Five belt drives in each robot, 300 a year, need a 44-tooth driven pulley for a 20 mm wide HTD 8M belt that carries up to 100 Nm; the 22-tooth driver has flanges that guide the belt. The shaft has a 28 mm seat 26.5 mm long with an 8 x 7 x 22 key that stands 3 mm proud, then a 3 mm relief and an M25 locknut 38 mm across with a radial grub screw to lock it, and the pulley must seat on a bearing's inner ring of about 40 mm (in one drive, on a flat lever hub) without touching the outer ring. From that ring's face the belt's middle is 32 mm away and a fixed plate 48 mm, and a housing lip of 54 mm bore surrounds the shaft next to the bearing, with screw heads round it that end 15.3 mm from the ring's face; dust gets in at assembly and service only.

At 100 Nm the key pushes with 7.1 kN on 14 x 3 mm of flank, or 170 MPa. That is too near the yield of common aluminium for a drive that reverses, so I use 7075-T6. It is turned in two chuckings, the H8M grooves are milled and the keyway broached. Tumbling takes off the burrs, and hard anodising protects the teeth from wear.

The piece is 46 mm long, which leaves 2 mm to the fixed plate. A toothed rim and a nut would not fit there end to end, so the nut sits in a recess 48 mm wide and 16.5 mm deep inside the rim, with 5 mm round it for a socket. No key reaches the nut's grub screw in there, so I lock the nut with thread lock in place of the screw. Medium strength is enough, as the shaft's key carries the torque and the nut only clamps, and the socket can still undo it. It goes on clean, dry threads and cures for a day before the drive runs.

The rim is 28 mm wide without flanges: the driver guides the belt, and there are 4 mm a side for misalignment. It clears the housing's screw heads by 2.7 mm. A 46 mm hub passes through the housing lip and ends in a 38 mm nose, which presses on the inner ring alone.

CAD program (FreeCAD, mm):

```python
"""Large pulley. Its hub is part of the clamped stack on the shaft.

z runs from the recessed end, at 0, to the nose's face, which meets the bearing's inner ring at z = 46.
"""

import math
import FreeCAD as App
import Part
from FreeCAD import Vector

TRACK_D = 38
KEY_W = 8
KEY_WAY = 3.3
ARMOUR = 6
POST_D = 36
INNER_BEARING = 6
SEAT_D = 28
SEAT_L = 29.5
BELT_PITCH = 8
BELT_LINE = 0.686
SMALL_TEETH = 22
LARGE_TEETH = 44
TEETH_W = 28
GROOVES = {SMALL_TEETH: (3.3, 2.68, 11, 0.9), LARGE_TEETH: (3.6, 2.63, 7, 1)}  # ISO 13050 H8M: depth, root radius, flank angle, tip radius
MOTOR_PLATE_T = 12
MOTOR_FACE = -ARMOUR - POST_D - MOTOR_PLATE_T
GEARBOX_COLLAR = 4
PINION_L = 38
BELT_Z = MOTOR_FACE + GEARBOX_COLLAR + PINION_L - TEETH_W  # the pulleys' inboard edge, counted like INNER_BEARING from the outer face of the hull's side plate
PULLEY_L, PULLEY_HUB_D, PULLEY_STEP, RECESS_D = INNER_BEARING - BELT_Z, 46, 3.5, 48
RECESS = PULLEY_L - SEAT_L  # no key reaches the locknut's grub screw in here, so thread lock holds the nut


def tip_radius(teeth):
    return teeth * BELT_PITCH / (2 * math.pi) - BELT_LINE


def half_section(outside, inside):
    """The face of a round piece, from (diameter, z) along its outside and its bore, both with z rising."""
    points = [Vector(d / 2, 0, z) for d, z in outside + inside[::-1]]
    return Part.Face(Part.makePolygon(points + points[:1]))


def keyway(bore, width, depth):
    return Part.makeBox(bore / 2, width, 200, Vector(depth, -width / 2, -100))


def pulley_teeth(teeth):
    """The section of a pulley: round-bottomed grooves with flared flanks, and rounded tips."""
    depth, root, flank, tip = GROOVES[teeth]
    radius, flare = tip_radius(teeth), math.radians(flank)
    middle = radius - depth + root

    # one flank of the groove on +x, from the root's arc to the rounded tip
    along = Vector(math.cos(flare), math.sin(flare), 0)
    across = Vector(-math.sin(flare), math.cos(flare), 0)
    low = Vector(middle, 0, 0) + across * root
    # the tip's rounding touches both the flank and the outside circle
    start = low + across * tip
    reach = start.dot(along)
    run = -reach + math.sqrt(reach ** 2 - start.dot(start) + (radius - tip) ** 2)
    centre = start + along * run
    high = low + along * run
    outer = centre * (radius / (radius - tip))
    bulge = centre + (high + outer - centre * 2).normalize() * tip

    def turned(point, angle):
        return App.Rotation(Vector(0, 0, 1), angle).multVec(point)

    def mirrored(point):
        return Vector(point.x, -point.y, 0)

    pitch = 360 / teeth
    edges = []
    for i in range(teeth):
        a = i * pitch
        outer_0, bulge_0, high_0, low_0 = [turned(mirrored(p), a) for p in (outer, bulge, high, low)]
        low_1, high_1, bulge_1, outer_1 = [turned(p, a) for p in (low, high, bulge, outer)]
        bottom = turned(Vector(middle - root, 0, 0), a)
        land = turned(Vector(radius, 0, 0), a + pitch / 2)
        following = turned(mirrored(outer), a + pitch)
        edges += [
            Part.Arc(outer_0, bulge_0, high_0).toShape(),
            Part.LineSegment(high_0, low_0).toShape(),
            Part.Arc(low_0, bottom, low_1).toShape(),
            Part.LineSegment(low_1, high_1).toShape(),
            Part.Arc(high_1, bulge_1, outer_1).toShape(),
            Part.Arc(outer_1, land, following).toShape(),
        ]
    return Part.Face(Part.Wire(edges))


LARGE_D = 2 * tip_radius(LARGE_TEETH)
PULLEY_OUTSIDE = [(LARGE_D - 1, 0), (LARGE_D, 0.5), (LARGE_D, TEETH_W - 0.5), (LARGE_D - 1, TEETH_W), (PULLEY_HUB_D, TEETH_W), (PULLEY_HUB_D, PULLEY_L - PULLEY_STEP - 1),
                  (PULLEY_HUB_D - 2, PULLEY_L - PULLEY_STEP), (TRACK_D, PULLEY_L - PULLEY_STEP), (TRACK_D, PULLEY_L)]
PULLEY_INSIDE = [(RECESS_D + 1, 0), (RECESS_D, 0.5), (RECESS_D, RECESS), (SEAT_D, RECESS), (SEAT_D, PULLEY_L - 0.6), (SEAT_D + 1.2, PULLEY_L)]

pulley = pulley_teeth(LARGE_TEETH).extrude(Vector(0, 0, PULLEY_L))
blank = [PULLEY_OUTSIDE[0], (LARGE_D + 1, 1), (LARGE_D + 1, TEETH_W - 1), *PULLEY_OUTSIDE[3:]]
pulley = pulley.common(half_section(blank, PULLEY_INSIDE).revolve(Vector(0, 0, 0), Vector(0, 0, 1), 360))
pulley = pulley.cut(keyway(SEAT_D, KEY_W, KEY_WAY))

result = pulley
Part.show(result)
```
